Each large wheel of the robot kit stands on three rods, and this part plugs those rods into the gearbox. Positions x run outward from the robot's middle plane.

From the gearbox wall, at x 23, a turning stub sticks out to x 28.5; it tapers from 6.2 mm at the wall to 6.1 mm near its end. In its end is a hexagon socket for a key of 4 mm across flats, 6.15 mm deep and countersunk to 4.6 mm at the mouth. Ribs on three of its flats crush by 0.15 mm on the diameter and grip the key; 25 to 30 N push it home. The rods sit 120 degrees apart on a radius of 6.3 mm. Their shoulders stop at x 35.5, and from there their pegs reach 6.3 mm inward. The pegs suit 3.5 mm round holes. Fixed brackets and pin heads reach out to x 29.2 anywhere beyond 12 mm from the axle; beyond 21 mm, a tail arm and its pin reach x 36.6.

The ground pushes up on the wheel with 0.6 N at x 84, and torque is 6 N mm at most. A child must be able to push it on and pull it off. A spare 3.5 mm hole in the middle, for other models, would be welcome. Yearly need: 400,000.

The torque is small, but the wheel's overhang matters: 0.6 N x 58 mm is about 35 N mm of bending where the disc meets the stub. A key alone would have to work that off in its socket. So the hexagon key, 6 mm long, drives and, gripped by the socket's ribs, holds the disc on, and a sleeve backs it. The sleeve, 8.6 mm outside at its root, covers 4.7 mm of the stub. Its bore narrows with the stub, from 6.25 mm at the mouth to 6.15 mm at the bottom, which leaves about 0.06 mm of play. The gripped key has none, so it takes the 35 N mm first, at about 5 MPa, which ABS bears easily; the sleeve bears only when a harder push tilts the disc through its play. A long run must still show that the ribs keep their grip as the load goes round.

The disc starts at x 29.6, clear of the pin heads, and is 5.9 mm thick, which gives the pegs long holes. It is ABS, injection moulded and hollowed from the inboard side, with 1.2 mm left at the face and round bosses at the holes. A cone at the key's root strengthens it.

The middle hole is blind and 5 mm deep, so 2 mm of plastic still backs the key. Twelve coarse teeth stand round the rim. None of them meshes here, so the gate sits on one tip.

The model, in build123d:

```python
"""Drive disc. Z points outboard, and Z = 0 is its inboard face, at x 29.6. The coupler is the gearbox's stub."""

from math import cos, pi, radians, sin, tan
from build123d import *

hole_d = 3.5
slip = 0.05  # play of what is only located
boss_d = 6
lead_in = 0.4
play = 0.2  # running clearance
draft_angle, deep_draft = 1, 0.6
thin_wall = 1.2
seat = 2.8  # longest bore that one mould pin leaves without draft
blind_depth = 5
coupler_d = 6.2
coupler_x = (13.6, 28.5)
key_af, key_length, key_turn = 4, 6, -6.5  # hexagon between coupler and drive disc
disc_sleeve_d, disc_sleeve_x = 8.6, 23.8  # backs that hexagon when the wheel is bent hard
rod_circle_r = 6.3
disc_x, disc_width, disc_plate, disc_r = 29.6, 5.9, 2.5, 12
disc_teeth, disc_root_r, disc_tip_r, disc_tooth = 12, 12.6, 15.9, (4.2, 2.2)  # tooth: width at root and tip
disc_first_tooth = 15  # degrees from the first rod


def polar(r, angle):
    return (r * cos(radians(angle)), r * sin(radians(angle)))


def level(z):
    return Plane.XY.offset(z)


def drafted(amount, angle=draft_angle, mode=Mode.ADD):
    """Extrudes the open sketch along Z, its sides leaning in by the mould's draft."""
    bodies = []
    for prism in extrude(amount=abs(amount), dir=(0, 0, amount), mode=Mode.PRIVATE).solids():
        box = prism.bounding_box()
        root = Plane((0, 0, box.min.Z if amount > 0 else box.max.Z), z_dir=(0, 0, amount))
        bodies.append(prism.draft([f for f in prism.faces() if abs(f.normal_at().Z) < 0.5], root, angle))
    add(bodies, mode=mode)


def turned(outline, arc=360):
    """A solid of revolution about Z through the (radius, z) corners."""
    return Solid.revolve(Face(Wire.make_polygon([(r, 0, z) for r, z in outline])), arc, Axis.Z)


def peg_holes(points, mouth, end, d=hole_d, through=True, lead=lead_in):
    """Holes along Z, with a lead-in at the mouth and, if through is set, at the other end."""
    r, step = d / 2, lead if end > mouth else -lead
    far = [(r, end - step), (r + lead, end)] if through else [(r, end)]
    with Locations(*points):
        add(turned([(0, mouth), (r + lead, mouth), (r, mouth + step), *far, (0, end)]), mode=Mode.SUBTRACT)


def blind_holes(points, mouth, end, d=hole_d):
    """Deep holes along Z: drafted from the mouth down to a straight seat at the bottom."""
    way = 1 if end > mouth else -1
    r = d / 2 + (abs(end - mouth) - seat) * tan(radians(draft_angle))
    with Locations(*points):
        add(turned([(0, mouth), (r + lead_in, mouth), (r, mouth + way * lead_in), (d / 2, end - way * seat), (d / 2, end), (0, end)]), mode=Mode.SUBTRACT)


def taper(d, root, tip):
    """A drafted pin on the Z axis, of diameter d at its root."""
    return turned([(0, root), (d / 2, root), (d / 2 - abs(tip - root) * tan(radians(deep_draft)), tip), (0, tip)])


def hexagon(af, z0, z1):
    """A hexagon bar on the Z axis, with a corner on X."""
    return Solid.extrude(Face(Wire.make_polygon([(*polar(af / 2 / cos(pi / 6), 60 * k), z0) for k in range(6)])), (0, 0, z1 - z0))


rod_places = [polar(rod_circle_r, 120 * k) for k in range(3)]

boss_end = coupler_x[1] - disc_x
with BuildPart() as disc:
    with BuildSketch():
        Circle(disc_root_r)
        with PolarLocations(0, disc_teeth, start_angle=disc_first_tooth):
            root, tip = disc_tooth[0] / 2, disc_tooth[1] / 2
            Polygon((disc_r, -root), (disc_root_r + 1, -root), (disc_tip_r, -tip), (disc_tip_r, tip), (disc_root_r + 1, root), (disc_r, root), align=None)
    drafted(disc_plate)
    with BuildSketch(level(disc_plate)):
        Circle(disc_r)
    drafted(disc_width - disc_plate)
    fillet(disc.edges().group_by(Axis.Z)[-1], 0.6)
    with BuildSketch():
        Circle(disc_r - thin_wall)
        Circle(disc_sleeve_d / 2 + play, mode=Mode.SUBTRACT)
        with PolarLocations(rod_circle_r, 3):
            Circle(boss_d / 2, mode=Mode.SUBTRACT)
    drafted(disc_width - thin_wall, mode=Mode.SUBTRACT)
    with BuildSketch():
        Circle(disc_sleeve_d / 2)
    drafted(disc_sleeve_x - disc_x)
    add(taper(coupler_d + slip, disc_sleeve_x - disc_x, boss_end), mode=Mode.SUBTRACT)
    add(turned([(0, disc_sleeve_x - disc_x), (coupler_d / 2 + 0.3, disc_sleeve_x - disc_x), (0, disc_sleeve_x - disc_x + 2)]), mode=Mode.SUBTRACT)
    # the key, with a cone round its root
    add(hexagon(key_af, boss_end, boss_end - key_length), rotation=(0, 0, key_turn))
    chamfer(disc.edges().group_by(Axis.Z)[0], lead_in)
    add(turned([(0, boss_end), (key_af / 2 + 0.25, boss_end), (0, boss_end - key_af / 2 - 0.25)]))
    peg_holes(rod_places, disc_width, 0, through=False)
    blind_holes([(0, 0)], disc_width, disc_width - blind_depth)

result = disc.part
```
